Above the loading openings of a melon peeler, the front guard has four rows of slots. Hands and juice must not pass them, but the view should stay.

Measured from the middle of the slotted field, which is 1,212 mm wide and 191 mm high:

- Ten M6 studs, in five columns 300 mm apart and two rows 110 mm apart. Their bases hold the cover 2 mm off the guard.
- Three upright ribs, 2 mm thick, at −445, 0 and +445 mm. They come up to 100.5 mm below the middle.
- A switch magnet, 56 mm wide, at 0 mm. It starts 101.5 mm above the middle.
- A shutter slides 29 mm behind the guard.
- Large washers are 18 mm across.
- Hot wash: 40 °C above assembly temperature.

One per machine, 25 a year.

The slots end 95.5 mm from the middle, and the ribs and the magnet begin only 5 to 6 mm further out. A pane that stopped short of them would hardly lap the slots. I let it run past, to 1,270 × 228 mm, and notch it where they stand. The lap is then 18.5 mm above and below, and 2.5 mm at the notches.

Each rib gets a notch 12 mm wide and 16 mm deep, with 5 mm free on either side of the 2 mm rib. The magnet's notch is 64 mm wide. All have 5 mm inside radii, because a sharp corner would start a crack.

Polycarbonate stands knocks and hot water, and 3 mm sheet is routed to this outline without tooling. At the outer studs, 600 mm from the middle, it moves about 1.2 mm against the steel in the wash. The 11 mm holes allow 2.5 mm, as long as the nuts are only run up to the washers.

A pane that can slide also sinks. With its holes level with the studs, it would hang 2.5 mm too low: no lap would be left at the magnet's notch, where juice could get over the edge, and the other notches would come down on the ribs. So all ten holes lie 2.5 mm lower in the pane, 52.5 mm above and 57.5 mm below its middle. It then hangs at the height that the laps are counted from.

The part in CadQuery (millimetres):

```python
"""Top pane. Shuts the upper guard's slots to hands, and is notched round its ribs and magnet; its wide holes let it grow in hot wash."""

import cadquery as cq

TOP_SLOTS = dict(length=186, height=26, pitch=237, columns=5, rise=55, rows=4, first=1738, stagger=-78)
TOP_PANE_SIZE, RIB_NOTCH_W, MAGNET_NOTCH_W, PANE_NOTCH_DEPTH = (1270, 228), 12, 64, 16
STUD_COLUMNS, STUD_PITCH, PANE_HOLE = 5, 300, 11  # weld studs for this pane and the doors'
PANE_SINK = (PANE_HOLE - 6) / 2  # so far the loose pane sinks until its holes hang on the M6 studs
RIB_X = (-445, 0, 445)
PANE_T = 3


def block(width, height, radius, at=(0, 0)):
    """A block as thick as the pane about a point, its upright corners rounded."""
    return (
        cq.Workplane("XY")
        .box(width, height, PANE_T, centered=(True, True, False))
        .edges("|Z")
        .fillet(radius)
        .translate((at[0], at[1], 0))
    )


UPPER_TARGET = (0, 1932)

low, high = -TOP_PANE_SIZE[1] / 2, TOP_PANE_SIZE[1] / 2
pane = block(*TOP_PANE_SIZE, 8)
for x in RIB_X:
    pane = pane.cut(block(RIB_NOTCH_W, 2 * PANE_NOTCH_DEPTH, 5, (x, low)))
pane = pane.cut(block(MAGNET_NOTCH_W, 2 * PANE_NOTCH_DEPTH, 5, (UPPER_TARGET[0], high)))

# two rows of studs on the webs between the slots, two rows of slots apart
holes = (
    cq.Workplane("XY", origin=(0, -PANE_SINK, 0))  # set low, so that the pane hangs at its right height
    .rarray(STUD_PITCH, 2 * TOP_SLOTS["rise"], STUD_COLUMNS, 2)
    .circle(PANE_HOLE / 2)
    .extrude(PANE_T)
)

result = pane.cut(holes)
```
